A gas-piloted valve for deionised water and nitrogen has a body that guides its piston and clamps its diaphragm. Heights are from the valve block's top.

- The block has a recess 32 wide and 3.5 deep. In it lies a 1 mm diaphragm, to be squeezed to 0.8. Its outer bead, 1.4 high, hooks behind a 28 mm diameter. Its fold, 3 high, rolls between diameters 12 and 18.
- The piston has a stem of 11.85 and a rim of 31.85, whose underside is at 13.5 when shut. It rises 2. Its O-rings sit at 7.5 on the stem and 17 on the rim.
- A cover rests at 29.5, with a 31.85 spigot reaching down to 28.
- Four M3 screws on a 39 circle, at 60°, 120°, 240° and 300°, pass through to the block.
- Pilot gas, up to 2.4 bar, enters from the front at 8 through an M5 barb.
- A torn diaphragm must leak visibly outside, not into the pilot gas.
- Valves stand 47 apart; 1,200 a year.

If the diaphragm tears, process water reaches this body, so I choose PVDF, the usual clean plastic for such water. Nearly everything is round, so it is turned. The 32 bore and the 12 guide are cut in one chucking, because the piston seals in both.

The outside is 46, which leaves 1 between neighbours. A spigot enters the block's recess. Its face clamps the diaphragm at 0.8, a step at 28 holds the bead, and an 18 mm room backs the fold. A 2 mm hole leads from that room to the outside, so a leak shows there.

The pilot port stands on a small spot face. A 2 mm way rises from it to the bore's floor at 12.5, 1 under the piston. The bore's mouth is chamfered to lead the O-ring in. The thinnest wall under pressure, 1.8 beside the screw holes, carries 0.24 × 16 / 1.8 = 2.1 MPa.

The part in CadQuery (millimetres):

```python
"""Valve cylinder. Its spigot backs the diaphragm and clamps its rim. Pilot gas enters under the piston."""

import math
import cadquery as cq

CLEAR = {3: 3.4, 4: 4.5, 5: 5.5, 6: 6.6, 8: 9}
PITCH = {3: 0.5, 4: 0.7, 5: 0.8, 6: 1, 8: 1.25, 10: 1, 12: 1.75, 16: 1.5, 20: 1.5, 13.16: 1.337, 20.96: 1.814}
VALVE_CIRCLE = 39
RECESS_D = 32
RECESS_Z = -3.5
DIAPHRAGM_SET = 0.8
BACKING_D = 18
BEAD_SEATS = (10, 28)
BEAD_DEPTH = 1.2
CLAMP_Z = RECESS_Z + DIAPHRAGM_SET
NECK_Z = CLAMP_Z + BEAD_DEPTH
ACTUATOR_D, ACTUATOR_H, ACTUATOR_BORE, ACTUATOR_FLOOR, ACTUATOR_PLAY = 46, 29.5, 32, 12.5, 0.15
STEM_BORE, LEAK_ROOM_Z, LEAK_Z, LEAK_D = 12, 4, 2.5, 2
VALVE_PILOT_Z, VALVE_PILOT_TAP, VALVE_PILOT_L, VALVE_PILOT_FLAT, VALVE_PILOT_WAY = 8, 7, 10, (10, 1), (13.5, 2)  # the barb's spot face: diameter, depth; the way up to the piston: radius, diameter


def polar(radius, angle):
    return radius * math.cos(math.radians(angle)), radius * math.sin(math.radians(angle))


def core(size):
    """The drill for a thread."""
    return round(size - PITCH[size], 1)


COVER_SCREWS = [polar(VALVE_CIRCLE / 2, angle) for angle in (60, 120, 240, 300)]

outside, spigot, well, guide, bore = ACTUATOR_D / 2, (RECESS_D - ACTUATOR_PLAY) / 2, BACKING_D / 2, STEM_BORE / 2, ACTUATOR_BORE / 2

body = (
    cq.Workplane("XZ")
    .moveTo(well + 0.5, CLAMP_Z)
    .lineTo(BEAD_SEATS[1] / 2, CLAMP_Z)
    .lineTo(BEAD_SEATS[1] / 2, NECK_Z)
    .lineTo(spigot, NECK_Z)
    .lineTo(spigot, 0)
    .lineTo(outside, 0)
    .lineTo(outside, ACTUATOR_H)
    .lineTo(bore + 0.5, ACTUATOR_H)
    .lineTo(bore, ACTUATOR_H - 1.5)
    .lineTo(bore, ACTUATOR_FLOOR)
    .lineTo(guide + 0.4, ACTUATOR_FLOOR)
    .lineTo(guide, ACTUATOR_FLOOR - 1)
    .lineTo(guide, LEAK_ROOM_Z)
    .lineTo(well, LEAK_ROOM_Z)
    .lineTo(well, CLAMP_Z + 0.5)
    .tangentArcPoint((well + 0.5, CLAMP_Z), relative=False)
    .close()
    .revolve(360, (0, 0, 0), (0, 1, 0))
)

cover_screws = cq.Workplane("XY").pushPoints(COVER_SCREWS).circle(CLEAR[3] / 2).extrude(ACTUATOR_H)

# spot face, thread and core hole with the drill's point, as (radius, depth)
flat_d, flat_depth = VALVE_PILOT_FLAT
core_r = core(5) / 2
core_end = flat_depth + VALVE_PILOT_L
pilot = (
    cq.Workplane("XY", origin=(0, -outside, VALVE_PILOT_Z))
    .polyline([
        (0, 0),
        (flat_d / 2, 0),
        (flat_d / 2, flat_depth),
        (5 / 2, flat_depth),
        (5 / 2, flat_depth + VALVE_PILOT_TAP),
        (core_r, flat_depth + VALVE_PILOT_TAP),
        (core_r, core_end),
        (0, core_end + core_r / math.tan(math.radians(140 / 2))),
    ])
    .close()
    .revolve(360, (0, 0, 0), (0, 1, 0))
)

pilot_way = (
    cq.Workplane("XY", origin=(0, -VALVE_PILOT_WAY[0], VALVE_PILOT_Z))
    .circle(VALVE_PILOT_WAY[1] / 2)
    .extrude(ACTUATOR_FLOOR - VALVE_PILOT_Z)
)

leak = cq.Workplane("XZ", origin=(0, outside, LEAK_Z)).circle(LEAK_D / 2).extrude(outside - guide)

result = body.cut(cover_screws).cut(pilot).cut(pilot_way).cut(leak)
```
